In our noodle cooker a cupboard sits between two bays full of lift gear. I need the wall that keeps hands and stored bottles out of one bay; 400 a year.

Datums are the frame rail's inner face and the top of the base pan. The rail runs from 277 to 302 mm above the pan. A tray closes the cupboard's front part 331 above the pan; behind the tray, the tank's lagging hangs 333 above the pan. The uprights leave 647 mm between them along the rail, and the pan starts 9 mm behind the front one. The guard is fixed for good to pan, rail and tray.

Three gearmotors stand behind it, their backs 5 mm on the bay side of the rail's face. A fitter must pull each one 15 mm towards the cupboard to free its shaft, then lower it. Other gear in the cupboard leaves 19 mm inboard of the rail. It's damp, and the guard carries no shelf.

The motors decide the depth. Drawn back 15 mm, a gearbox reaches 10 mm inboard of the rail's face. The guard's outer face therefore stands 14 mm inboard. Less 0.8 mm of sheet, that leaves 3.2 mm to spare, and it stays inside the 19 mm allowed.

It is one piece of 304 sheet, laser-cut and folded into a shallow channel. The two end flanges bridge the 14 mm back to the rail, where they are welded, and they stiffen the ends. Without them the wall would need separate brackets. The height is the full 331 mm from pan to tray, so it can be welded at both.

The length of 636 mm starts just behind the pan's front edge and stops 2 mm short of the rear upright. Since it only turns hands and bottles away, 0.8 mm is enough. There are no holes, and the shape is symmetrical, so one part serves either bay.

CAD program (CadQuery, mm):

```python
"""Bay guard. Keeps hands and stores in the cupboard away from the lifts. It stands so far inboard that a gearmotor can be drawn back 15 mm behind it and lowered. x runs from the rail's inner face towards the bay, y along the rail from the guard's middle, and z up from the floor, with the pan's top at 218.2."""

import cadquery as cq

SKIN = 1.2
STRONG = 2
TUBE = 25
CABINET_DEPTH = 700
BOTTOM = 190
FRAME_BOTTOM = BOTTOM + STRONG
FRAME_BACK = CABINET_DEPTH - SKIN
RAIL_END = FRAME_BACK - TUBE
PAN_Z = FRAME_BOTTOM + TUBE
CONTROL_BOTTOM = 548
TRAY_Z = CONTROL_BOTTOM + SKIN
LINER = 0.8
GUARD_FRONT, GUARD_BACK, GUARD_DEPTH = 36, RAIL_END - 2, 14

half = (GUARD_BACK - GUARD_FRONT) / 2
start = PAN_Z + SKIN
height = TRAY_Z - start

inside = (
    cq.Workplane("XY", origin=(LINER - GUARD_DEPTH, 0, start))
    .box(GUARD_DEPTH, 2 * (half - LINER), height, centered=(False, True, False))
    .edges("|Z and <X")
    .fillet(LINER)
)

result = (
    cq.Workplane("XY", origin=(-GUARD_DEPTH, 0, start))
    .box(GUARD_DEPTH, 2 * half, height, centered=(False, True, False))
    .edges("|Z and <X")
    .fillet(2 * LINER)
    .cut(inside)
)
```
